In a rotary table, this part clamps the inner ring of the main bearing to the spindle and carries the worm wheel behind it. Measure from the ring's rear face: the ring has a 70 mm bore with a 0.6 mm chamfer and is 83.7 mm across, the spindle's end face lies 0.3 mm ahead of it, a 35.98 mm spindle seat runs on through, and the wheel's front face is 14 mm behind. Six M6 screws on a 52 mm circle (0°, 60° and so on) and two 6 mm dowels on 48 mm (90° and 270°) pass from the wheel into the spindle; the dowels carry 140 N m. A worm 34 mm in diameter crosses with its axis 22 mm behind the datum and 55 mm from the spindle's axis. It runs in oil; 1,000 a year.

The part must press on the bearing ring alone and hold the wheel square, so what counts is two parallel faces 14 mm apart. It is turned from C45 tube, drilled, and ground parallel.

The front lip is 80 mm across. It covers the ring from its chamfer at 71.2 mm outward and stays inside the 83.7 mm edge, clear of the outer ring. The 0.3 mm gap to the spindle's end lets the screws pull on the ring.

The lip is 8 mm thick, then the body steps down to 68 mm. Carried to the full 14 mm, the 80 mm diameter would just touch the worm; as it is, the lip's corner clears it by 3.5 mm.

The bore is 36 mm H8. Screw holes are 6.6 mm. The two dowel holes are reamed, since each dowel passes 140 / (2 × 0.024) = 2.9 kN. The wheel's holes guide the last reamer with the parts screwed together, as holes reamed apart would not line up for a tight dowel; retainer and wheel then stay a pair.

The model, in build123d:

```python
"""Bearing retainer."""

from collections import namedtuple
from math import cos, radians, sin
from build123d import *

Thread = namedtuple("Thread", "d pitch drill clear", defaults=[None])
M6 = Thread(6, 1, 5, 6.6)
Holes = namedtuple("Holes", "at size mouth end kind", defaults=["drill"])
SINK = 2.24  # head of an ISO 10642 screw, in diameters
RUN_OUT = 3  # pitches of drilled hole under a blind thread


def polar(r, angle):
    return r * cos(radians(angle)), r * sin(radians(angle))


def circle(d, count, start=0):
    return [polar(d / 2, start + 360 * k / count) for k in range(count)]


WORM_Y = 83
BEARING_W = 13
BEARING_Y = 48
SHOULDER_D = 80
SEAT_D = 36
WHEEL_SCREWS, DISC_SCREWS = circle(52, 6), circle(48, 6, 30)
PIN_D = 6
WHEEL_PINS = DISC_SCREWS[1::3]
WHEEL_W = 16
RETAINER_Y, WHEEL_Y = BEARING_Y + BEARING_W, WORM_Y - WHEEL_W / 2
RETAINER_L, RETAINER_LIP, HUB_D = WHEEL_Y - RETAINER_Y, 8, 68
RETAINER_HOLES = [Holes(WHEEL_SCREWS, M6.clear, 0, RETAINER_L, "through"), Holes(WHEEL_PINS, PIN_D, 0, RETAINER_L + 1, "ream")]


def rod(d, z0, z1, mode=Mode.ADD):
    with Locations((0, 0, (z0 + z1) / 2)):
        Cylinder(d / 2, abs(z1 - z0), mode=mode)


def bore(d, z0, z1):
    rod(d, z0, z1, Mode.SUBTRACT)


def drill(rows, face=Plane.XY):
    for at, size, mouth, end, kind in rows:
        way = 1 if end > mouth else -1
        with Locations(*[face.location * Pos(*p) for p in at]):
            if kind == "sink":
                bore(size.clear, mouth, end)
                with Locations(Plane((0, 0, mouth), z_dir=(0, 0, way))):
                    Cone(SINK * size.d / 2, 0, SINK * size.d / 2, align=(Align.CENTER, Align.CENTER, Align.MIN), mode=Mode.SUBTRACT)
            elif isinstance(size, Thread):
                bore(size.d, mouth, end)
                if kind != "through":
                    bore(size.drill, end, end + way * RUN_OUT * size.pitch)
            else:
                bore(size, mouth, end)


with BuildPart() as retainer:
    rod(SHOULDER_D, 0, RETAINER_LIP)
    rod(HUB_D, 0, RETAINER_L)
    bore(SEAT_D, 0, RETAINER_L)
    drill(RETAINER_HOLES)

result = retainer.part
```
